- Clamps a folding kick start lever to the starter shaft and carries the pivot for its arm.
- Datum: shaft axis z (outward), mid-groove. Pivot along -x; folded pedal toward +y.
- Shaft: 30 serrations, 14 mm over tips, 12.6 mm over roots, z -10 to 10. Groove at z 0: 7 mm wide, 12 mm root.
- Arm: 12 mm bore, x -19.5 to -34.5, mouth chamfer 1.5 mm, end play 0.25 mm. Then a 10 mm long collar, 12 mm bore, with a central 4 mm cross hole along z.
- Arm's lug reaches x -15.5, sweeping 7.6 mm or more from the pivot axis. Folded, it stops at y 7, z below -3. Open (y turned to z), it stops on a line from y 3.1, z 7 to y 2, z 10, and on z 10 from y -3 to -7.
- Sprung 5 mm ball at x -27.5, centre 7.1 mm off-axis when seated, toward +y folded and +z open.
- Kick: 700 N along -y at x -138.4, z 108.8. On the folded arm: 700 N along -z at x -138.4, y 108.8.
- Bright, muddy; 30,000 yearly.

The kick bends the pivot with 700 N × 119 mm = 83 N m at the arm's face. It also turns the open arm onto its stop with 700 N × 108.8 mm = 76 N m. If the end wall takes all of that, it pushes the lug back with 10 kN along y, 2 mm inboard of the arm's face. The bore bears on the post only from 1.5 mm outboard of that face, past its chamfer, so the push adds 10 kN × 3.5 mm = 35 N m there to the kick's 82 N m. An 11.94 mm post then sees 117 N m, or 700 MPa nominal, so I forge post and eye in one piece from 42CrMo4 and temper it to 40 HRC. A 1.5 mm radius eases the post's root. On the folded arm the side flat pushes the lug with about 12 kN along y, square to the kick, so the post sees less: √(82² + 42²) = 92 N m.

The post is 25.25 mm long: arm, end play and collar. Its end cone lifts the ball at assembly, and a shallow track joins the two ball seats.

A notch, 5 mm deep, gives the lug its side flat, a land of 7 mm radius and an end wall. The milled outer face takes the pad.

The eye is 26 mm across at mid-thickness. An M6 bolt hole 9.1 mm from the shaft's axis puts the bolt in the groove, so the boss can't slide off. The 1 mm slit runs 27 degrees off the post and misses it. The outside is chromed, with teeth, thread and post masked. Steel this hard can crack from the hydrogen that plating leaves in it, so the boss is baked at about 200 °C for at least 8 hours straight afterwards.

CAD program (CadQuery, mm):

```python
"""Boss."""

import math

import cadquery as cq

DRAFT = 6
STOCK = 1
EYE_D = 26
BOSS_T = 20
BOSS_EDGE_R = 3
EAR_R = 6
SHOULDER = 19.5  # from the shaft's axis
SPLINE_D = 14  # takes a 14 mm starter shaft with 30 serrations
ROOT_PLAY = 0.2  # over the shaft's tips, so that the clamp grips the flanks
SPLINE_MINOR_D = 12.8
TEETH = 30
TOOTH_LAND = 0.2
OUTER_SINK_D = 17
INNER_SINK_D = 15
SLIT_W = 1
SLIT_ANGLE = 27
LAND_L = 5
LAND_R = 7  # runs out in a flat, the folded stop
WALL_Y = 2  # the edge of the notch's end wall, the kick stop
WALL_LEAN = 20
NOTCH_R, NOTCH_FLOOR_R = 3, 1
PIVOT_D = 12
POST_D = PIVOT_D - 0.06
POST_ROOT_R = 1.5
LEAD_H, LEAD_L = 0.7, 2  # the cone at the post's end, which lifts the ball at assembly
BOLT_D = 6
SHAFT_GROOVE_D = 12  # the largest root of the starter shaft's groove
BOLT_X = -(SHAFT_GROOVE_D + BOLT_D) / 2 - 0.1  # the shank cuts the bore's edge and lies in that groove
HEAD_H = 4
SPOT_Y, SPOT_D = -12, 13
CLEAR_D, CLEAR_DEPTH = 6.6, 16.5
KNUCKLE_L = 15
END_PLAY = 0.25
BALL_D = 5
BALL_X = -8
SEAT_DEPTH = 1.4
TRACK_R, TRACK_DEPTH = 3, 0.3  # the ball's track round the post, which is also its grease groove
COLLAR_L = 10
PIN_D = 4
POST_L = KNUCKLE_L + END_PLAY + COLLAR_L
PIN_X = -SHOULDER - POST_L + COLLAR_L / 2
BALL_Y = POST_D / 2 - SEAT_DEPTH + BALL_D / 2
OPEN = 90
WALL_EDGE = cq.Vector(WALL_Y, BOSS_T / 2)
WALL_WAY = cq.Vector(-math.sin(math.radians(WALL_LEAN)), math.cos(math.radians(WALL_LEAN)))


def serrations():
    """The corners of the serrated bore."""
    root_d = SPLINE_D + ROOT_PLAY
    gap = [(SPLINE_MINOR_D, 1, 0), (root_d, -1, 0.5), (root_d, 1, 0.5), (SPLINE_MINOR_D, -1, 1)]
    corners = []
    for tooth in range(TEETH):
        for d, side, shift in gap:
            x, y = d / 2, side * TOOTH_LAND / 2
            a = math.radians((tooth + shift) * 360 / TEETH)
            corners.append((x * math.cos(a) - y * math.sin(a), x * math.sin(a) + y * math.cos(a)))
    return corners


def boss_forging():
    """The boss as it leaves the dies, with stock on its shoulder."""
    front = SHOULDER + BOSS_EDGE_R + STOCK
    return (
        cq.Workplane("XY")
        .moveTo(0, -EYE_D / 2)
        .threePointArc((EYE_D / 2, 0), (0, EYE_D / 2))
        .lineTo(EAR_R - front, EYE_D / 2)
        .tangentArcPoint((-EAR_R, -EAR_R))
        .lineTo(-front, EAR_R - EYE_D / 2)
        .tangentArcPoint((EAR_R, -EAR_R))
        .close()
        .extrude(BOSS_T / 2, taper=DRAFT)
        .faces(">Z").edges().fillet(BOSS_EDGE_R)
        .mirror("XY", union=True)
    )


def notch():
    """The room that the lug swings through, from the flat of the folded stop round the land to the wall of the kick stop."""
    foot = WALL_EDGE - WALL_WAY * LAND_R
    outline = (
        cq.Sketch()
        .polygon([(LAND_R, 0), (LAND_R, -BOSS_T), (EYE_D, -BOSS_T), (EYE_D, BOSS_T),
                  WALL_EDGE + WALL_WAY * LAND_R, foot, (LAND_R, 0)])
        .circle(LAND_R, mode="s")
        .vertices(cq.selectors.NearestToPointSelector(foot.toTuple()))
        .fillet(NOTCH_R)
    )
    return (
        cq.Workplane("YZ", origin=(-SHOULDER - POST_ROOT_R, 0, 0))
        .placeSketch(outline)
        .extrude(POST_ROOT_R + LAND_L)
        .faces(">X").edges().fillet(NOTCH_FLOOR_R)
    )


# Shoulder
boss = boss_forging().intersect(
    cq.Workplane("XY", origin=(-SHOULDER, 0, 0))
    .box(2 * EYE_D, 2 * EYE_D, 2 * BOSS_T, centered=(False, True, True))
)

# Post
post = (
    cq.Workplane("XY")
    .moveTo(-SHOULDER - POST_L, 0)
    .lineTo(-SHOULDER - POST_L, POST_D / 2 - LEAD_H)
    .lineTo(-SHOULDER - POST_L + LEAD_L, POST_D / 2)
    .lineTo(-SHOULDER - POST_ROOT_R, POST_D / 2)
    .tangentArcPoint((POST_ROOT_R, POST_ROOT_R))
    .lineTo(-SHOULDER, 0)
    .close()
    .revolve(360, (0, 0, 0), (1, 0, 0))
)
pin_hole = cq.Workplane("XY", origin=(PIN_X, 0, 0)).circle(PIN_D / 2).extrude(PIVOT_D, both=True)
boss = boss.union(post).cut(pin_hole).cut(notch())

# Ball track and seats
track = (
    cq.Workplane("XY")
    .moveTo(BALL_X - SHOULDER, POST_D / 2 - TRACK_DEPTH + TRACK_R)
    .circle(TRACK_R)
    .revolve(360, (0, 0, 0), (1, 0, 0))
)
boss = boss.cut(track)
ball = cq.Workplane("XY", origin=(BALL_X - SHOULDER, BALL_Y, 0)).sphere(BALL_D / 2)
for angle in (0, OPEN):
    boss = boss.cut(ball.rotate((0, 0, 0), (1, 0, 0), angle))

# Serrated bore
boss = boss.cut(cq.Workplane("XY").polyline(serrations()).close().extrude(BOSS_T, both=True))
for side, sink_d in ((1, OUTER_SINK_D), (-1, INNER_SINK_D)):
    sink = cq.Solid.makeCone(
        sink_d / 2, 0, sink_d / 2, cq.Vector(0, 0, side * BOSS_T / 2), cq.Vector(0, 0, -side)
    )
    boss = boss.cut(cq.Workplane(obj=sink))

# Bolt hole: spot face, clearance, M6 thread
for d, depth in ((SPOT_D, -HEAD_H), (CLEAR_D, CLEAR_DEPTH), (BOLT_D, EYE_D)):
    boss = boss.cut(cq.Workplane("XZ", origin=(BOLT_X, SPOT_Y, 0)).circle(d / 2).extrude(-depth))

# Slit
slit = (
    cq.Workplane("XY", origin=(-EYE_D / 2, 0, 0))
    .box(EYE_D, SLIT_W, 2 * BOSS_T)
    .rotate((0, 0, 0), (0, 0, 1), SLIT_ANGLE)
)
result = boss.cut(slit)
```
